At the right front corner of a driverless vehicle, this part holds an ultrasonic sensor behind the 3 mm ABS hood and ties the hood's lower edge to a level metal plate. The sensor's two 10 mm transducers, 28 mm apart, pass through the hood flush with its curved skin and are turned 6° outward; its flange lies 20 mm behind their faces with two M4 screws 60 mm apart, and behind that stands a case 46 mm wide and 20 mm high, centred on the transducers. The plate's top is 26 mm below the transducers' axis, and an M5 screw comes up through it 27 mm behind the middle of the faces, measured straight along the vehicle and not along the turned sensor; the sensor weighs 45 g, a hand may push the hood with 100 N, and 150 a year are needed.

One face must follow a doubly curved skin while the rest stays square to the sensor. At 150 a year that suits printing, and ABS bonds well to an ABS hood and grows with it in heat.

The body is a block 74 mm wide and 38 mm high, cut to the inside of the skin less a thin glue line. It stands on the plate, so a push on the hood goes into metal. Two 10.3 mm bores guide the transducers and so place the block in the hood's holes. Their pointed roofs print without support.

The rear face stops 19.9 mm behind the transducers' faces. The two M4 heat-set inserts must be set 0.1 mm proud of it; the sensor's flange then bears on them and not on plastic.

A foot, 37 mm wide and 14 mm high, runs back under the sensor's case with 2 mm to spare. It holds the M5 insert in an 11 mm deep hole from below.

The insert holes are 5.6 mm wide for M4 and 6.4 mm for M5, as common heat-set inserts need. Holes of 5 and 6 mm would be 0.6 and 0.4 mm too narrow, and melted plastic would well up round the inserts, where the sensor's flange and the plate lie. The M4 holes leave 4.2 mm of plastic to the block's sides.

CAD program (CadQuery, mm):

```python
"""Right nose block, in the vehicle's coordinates: the origin lies on the floor midway between the drive wheels, -y is ahead, +x left and z up.

PAN_Z is the top of the plate on which the block stands. The left block is drawn and then mirrored.
"""

import math
import cadquery as cq

SKIN = 3  # wall after forming
BOND = 0.15  # half of it is left as the glue line
SEAM_X = 364
NOSE_MIDDLE = [(-507, 20), (-500, 145), (-480, 216), (-416, 305), (-338, 367), (-235, 386), (-100, 388), (75, 385), (250, 382), (400, 383), (520, 388)]
NOSE_EDGE = [(-481, 20), (-475, 145), (-459, 212), (-407, 287), (-337, 337), (-231, 363), (-100, 367), (75, 367), (250, 366), (400, 369), (520, 384)]
STATIONS = [0, 125, 192, 282, 365, 473, 603, 778, 953, 1103, 1224]
SONAR_X = 273
SONAR_Y = -491
SONAR_Z = 81
SONAR_TURN = 6
SONAR_PITCH = 28
SONAR_D, SONAR_REACH, SONAR_SCREWS = 10, 20, 60
NOSE_BLOCK_W, NOSE_BLOCK_H, NOSE_BLOCK_FOOT, NOSE_BLOCK_L, CHIN_SCREW_Y = 74, 38, 14, 36, -464
PAN_Z = 55
LOW = (True, False, False)


def pair_x(at, pitch):
    return [(at[0] - pitch / 2, at[1]), (at[0] + pitch / 2, at[1])]


def inset(points, by):
    """The same section, moved inward."""
    curve = cq.Edge.makeSpline([cq.Vector(*p) for p in points], parameters=STATIONS)
    ways = [curve.tangentAt(s, mode="parameter") for s in STATIONS]
    return [(y + by * w.y, z - by * w.x) for (y, z), w in zip(points, ways)]


def profile(x, points):
    """A closed section at x."""
    return (
        cq.Workplane("YZ", origin=(x, 0, 0))
        .spline(points, parameters=STATIONS)
        .lineTo(points[-1][0] + 20, 0)
        .lineTo(points[0][0], 0)
        .close()
        .val()
    )


def nose_body(wall):
    """The crowned nose and top as one solid, a wall's depth under the surface; it runs on past the seams."""
    reach = SEAM_X + 46
    edge = [tuple(m + (e - m) * (reach / SEAM_X) ** 2 for m, e in zip(*pair)) for pair in zip(NOSE_MIDDLE, NOSE_EDGE)]
    sections = [profile(x, inset(points, wall)) for x, points in ((-reach, edge), (0, NOSE_MIDDLE), (reach, edge))]
    return cq.Workplane(obj=cq.Solid.makeLoft(sections))


def make_left_nose_block():  # carries a sonar, whose transducers place it in the hood's holes; bonded there and screwed to the nose plate
    bore = SONAR_D / 2 + 0.15
    # the origin is between the faces of the two transducers, which look toward -y
    base = cq.Workplane("XY", origin=(0, 0, PAN_Z - SONAR_Z))
    foot = base.box(NOSE_BLOCK_W / 2, NOSE_BLOCK_L, NOSE_BLOCK_FOOT, centered=LOW, combine=False)
    block = (
        cq.Workplane("XY", origin=(0, 0, PAN_Z - SONAR_Z))
        .box(NOSE_BLOCK_W, SONAR_REACH - 0.1, NOSE_BLOCK_H, centered=LOW)  # the sonar bears on the inserts
        .union(foot)
        .copyWorkplane(cq.Workplane("XZ", origin=(0, SONAR_REACH, 0)))
        .pushPoints(pair_x((0, 0), SONAR_PITCH))
        .circle(bore)
        .cutBlind(2 * SONAR_REACH)
        .pushPoints(pair_x((0, bore / math.sqrt(2)), SONAR_PITCH))
        .polygon(4, bore * math.sqrt(2))
        .cutBlind(2 * SONAR_REACH)  # a pointed roof prints without support
        .pushPoints(pair_x((0, 0), SONAR_SCREWS))
        .circle(2.8)
        .cutBlind(9)  # for M4 heat-set inserts
    )
    chin_screw = cq.Workplane("XY", origin=(SONAR_X, CHIN_SCREW_Y, PAN_Z)).circle(3.2).extrude(11)  # for an M5 heat-set insert
    return (
        block.rotate((0, 0, 0), (0, 0, 1), SONAR_TURN)
        .translate((SONAR_X, SONAR_Y, SONAR_Z))
        .intersect(nose_body(SKIN + BOND / 2))
        .cut(chin_screw)
    )


result = make_left_nose_block().mirror("YZ")
```
